A V-belt drives the crank shaft of an orbital shaker, and this pulley takes the drive and carries the counterweight. Datum: the top of the shaft's 29 mm collar, on the shaft axis, with the crank pin toward +x.

Above the collar the shaft is 26 mm across for 28 mm. It has a flat 12 mm from the axis on the +x side, centred 10 mm up. The section Y belt runs 23 mm up. It comes from a pulley of 20 mm datum diameter at 2,700 rpm, and the crank should turn at 540 rpm.

The counterweight is a half ring of 15 mm plate on the -x side, from 22 to 77 mm radius. Its top face lies 18.5 mm up, and M5 screws come through it from below at (-18, ±30). It pulls outward with 96 N at 500 rpm and must stay opposite the pin. The table frame passes 30 mm up. The space is closed and dry. Quantity: 1,000 a year.

The ratio fixes the datum diameter: 20 × 2,700 / 540 = 100 mm. The pulley is turned from 6061-T6 aluminium.

For this diameter the section Y groove has a 36° angle. It reaches 4 mm below the datum line and the belt only 3 mm, so the belt wedges on the flanks and never sits on the bottom. The rim is a solid 9 mm disc. It gives the weight a flat face to lie against and its two M5 screws up to 9 mm of thread. Its top stays 2.5 mm below the moving frame.

A 42 mm hub reaches down to the collar, 1 mm clear of the half ring's inner edge. Its 8 mm wall holds an M5 set screw that presses on the shaft's flat, which keeps the weight opposite the crank pin. The screw enters from +x, the side that the half ring leaves open to a key.

The part in FreeCAD (millimetres):

```python
"""Large pulley; z = 0 is the belt's mid-plane, 23 mm above the top of the shaft's collar. SET_Z, BELT_Z and HUB_Z are heights above the bench."""

from math import radians, tan

import FreeCAD as App
import Part
from FreeCAD import Vector

COLLAR_D = 26
SET_Z = 71
BELT_Z = 84
LARGE_D = 100
BELT_W = 5.3
VEE_OVER = 1.6
VEE_UNDER = 4
PULLEY_W = 9
HUB_D = 42
HUB_Z = 61
WEIGHT_SCREWS = [(-18, -30), (-18, 30)]


def vee(radius, under, over):
    """Corners of a section Y trapezium about its datum radius; ISO 4183 gives 32 degrees up to 60 across, and 36 beyond."""
    slope = tan(radians((32 if radius <= 30 else 36) / 2))
    return [(radius + r, side * (BELT_W / 2 + r * slope)) for r, side in ((-under, -1), (over, -1), (over, 1), (-under, 1))]


def wheel(steps, bore, set_z, set_d, datum):
    """Turned steps (diameter, from, to) with a chamfered bore, a set screw toward +x and a belt groove at z = 0."""
    bottom = min(low for d, low, high in steps)
    top = max(high for d, low, high in steps)

    cylinders = [Part.makeCylinder(d / 2, high - low, Vector(0, 0, low)) for d, low, high in steps]
    part = cylinders[0].multiFuse(cylinders[1:])
    part = part.cut(Part.makeCylinder(bore / 2, top - bottom, Vector(0, 0, bottom))).removeSplitter()

    ends = [e for e in part.Edges if min(abs(e.CenterOfMass.z - z) for z in (bottom, top)) < 1e-4]
    part = part.makeChamfer(0.5, ends)

    set_screw = Part.makeCylinder(set_d / 2, HUB_D, Vector(0, 0, set_z), Vector(1, 0, 0))
    points = [Vector(r, 0, z) for r, z in vee(datum / 2, VEE_UNDER, VEE_OVER)]
    profile = Part.Face(Part.makePolygon(points + points[:1]))
    groove = profile.revolve(Vector(0, 0, 0), Vector(0, 0, 1), 360)
    return part.cut(set_screw).cut(groove)


result = wheel([(LARGE_D + 2 * VEE_OVER, -PULLEY_W / 2, PULLEY_W / 2), (HUB_D, HUB_Z - BELT_Z, 0)], COLLAR_D, SET_Z - BELT_Z, 5, LARGE_D)
for x, y in WEIGHT_SCREWS:
    result = result.cut(Part.makeCylinder(2.5, PULLEY_W + 2, Vector(x, y, -PULLEY_W / 2 - 1)))

Part.show(result)
```
